A ball screw runs inside the lift's column, while the carriage slides on a rail outside it. Design the arm that joins the nut to the carriage.

Datum: the screw's axis, and the nut flange's upper face, on which the arm sits. The nut's body is 28 across and stands up through the arm. Its flange has six M5 clearance holes on a 38 circle, four at 45° and two on the x axis.

The column is open toward +x, between y = -17 and 14, and its outer face is at x = 28. Inside, stay within 24.5 of the axis and between y = ±21.

The carriage's face is at y = -55, with M4 screws at x = 36, heights 5 and 15. A cable bracket stands on top of the arm, with M4 screws at x = 36, y = -20 and -4.

The lift pushes with up to 400 N either way. We make 40 a year.

The load leaves the screw's axis, passes out through the column's slot and turns a corner, so the arm is an L. I mill it in one piece from 20 mm 6061 plate, because a joint at the corner would sit in the worst place.

Round the nut it has a 28.04 bore and an outline of 48 with 40 flats, which fits inside the column. The neck is 26 wide and passes the slot with 1 mm to spare at the tighter side. The leg is 12 wide and runs 2 clear of the column to the carriage.

The 20 mm height does the work, since the force acts along it. At the carriage, 400 N x 55 mm on 12 x 20² / 6 = 800 mm³ bends the leg with 28 MPa, and 400 N x 36 mm twists it with about 21 MPa. That is far below yield, even where a thread weakens the leg.

All threads are in the arm, so every screw goes in from its neighbour's side. Inner corners are R4.5, for an ordinary cutter.

The part in build123d (millimetres):

```python
"""Nut arm. Sits on the ball nut, and reaches round the column to the carriage"""

import math
from build123d import *

DOWN = (0, 0, -1)
FRONT = (0, -1, 0)
STANDING, HANGING = (Align.CENTER, Align.CENTER, Align.MIN), (Align.CENTER, Align.CENTER, Align.MAX)
CUT = Mode.SUBTRACT


def polar(radius, angle, centre=(0, 0)):
    return centre[0] + radius * math.cos(math.radians(angle)), centre[1] + radius * math.sin(math.radians(angle))


def circle_of(radius, count, start=0, centre=(0, 0)):
    return [polar(radius, start + 360 * k / count, centre) for k in range(count)]


LIFT_RAIL_Y = 305
RAIL15 = dict(width=15, height=15, waist=11, pitch=60, screw=4, head=7.5, sink=5.3, top=28, gap=4.3, block=34, length=61.4, steel=39.4, holes=(26, 26), deep=5)
SCREW = (-162, 332)  # ball screw 16 x 10, inside the column
NUT_Z = 192
NUT_D = 28
NUT_FLANGE = 48
NUT_FLATS = 40
NUT_SCREWS = circle_of(19, 4, 45)
UPRIGHT_T = 8
UPRIGHT_Y = LIFT_RAIL_Y - RAIL15["top"] - UPRIGHT_T
NUT_ARM_X, NUT_ARM_T, NUT_NECK, NUT_ARM_SCREW_Z = (-132, -120), 20, 26, (197, 207)
CHAIN_ARM_SCREWS = [(-126, 312), (-126, 328)]


def facing(way, points):
    """Places whose z looks out of a face: for a hole that starts there, or a screw that bears there."""
    return [Plane(origin=point, z_dir=way).location for point in points]


def below(z, points):
    return facing(DOWN, [(x, y, z) for x, y in points])


def relative(points, origin):
    return [(x - origin[0], y - origin[1]) for x, y in points]


def disc(d, z, mode=Mode.ADD):
    with Locations((0, 0, min(z))):
        Cylinder(d / 2, abs(z[1] - z[0]), align=STANDING, mode=mode)


def holes(places, d, depth):
    with Locations(*places):
        Cylinder(d / 2, depth, align=HANGING, mode=CUT)


def circles(part, d, z):
    """The round edges of that diameter at that height."""
    return [edge for edge in part.edges().filter_by(GeomType.CIRCLE) if abs(2 * edge.radius - d) < 0.01 and abs(edge.arc_center.Z - z) < 0.01]


def corners(sketch, points):
    return [min(sketch.vertices(), key=lambda vertex: math.dist((vertex.X, vertex.Y), point)) for point in points]


inner, outer, tip = NUT_ARM_X[0] - SCREW[0], NUT_ARM_X[1] - SCREW[0], UPRIGHT_Y + UPRIGHT_T - SCREW[1]
root = math.sqrt((NUT_FLANGE / 2) ** 2 - (NUT_NECK / 2) ** 2)
with BuildPart() as arm:
    with BuildSketch() as outline:
        Circle(NUT_FLANGE / 2)
        Rectangle(NUT_FLANGE, NUT_FLATS, mode=Mode.INTERSECT)
        Polygon((0, -NUT_NECK / 2), (inner, -NUT_NECK / 2), (inner, tip), (outer, tip), (outer, NUT_NECK / 2), (0, NUT_NECK / 2), align=None)
        fillet(corners(outline, [(inner, -NUT_NECK / 2), (root, NUT_NECK / 2), (root, -NUT_NECK / 2), (outer, NUT_NECK / 2)]), 4.5)
    extrude(amount=NUT_ARM_T)
    disc(NUT_D + 0.04, (0, NUT_ARM_T), CUT)
    chamfer(circles(arm, NUT_D + 0.04, 0), 0.5)
    holes(below(0, NUT_SCREWS), 5, NUT_ARM_T)
    holes(below(0, relative(CHAIN_ARM_SCREWS, SCREW)), 4, NUT_ARM_T)
    holes(facing(FRONT, [((inner + outer) / 2, tip, z - NUT_Z) for z in NUT_ARM_SCREW_Z]), 4, 11)

result = arm.part
```
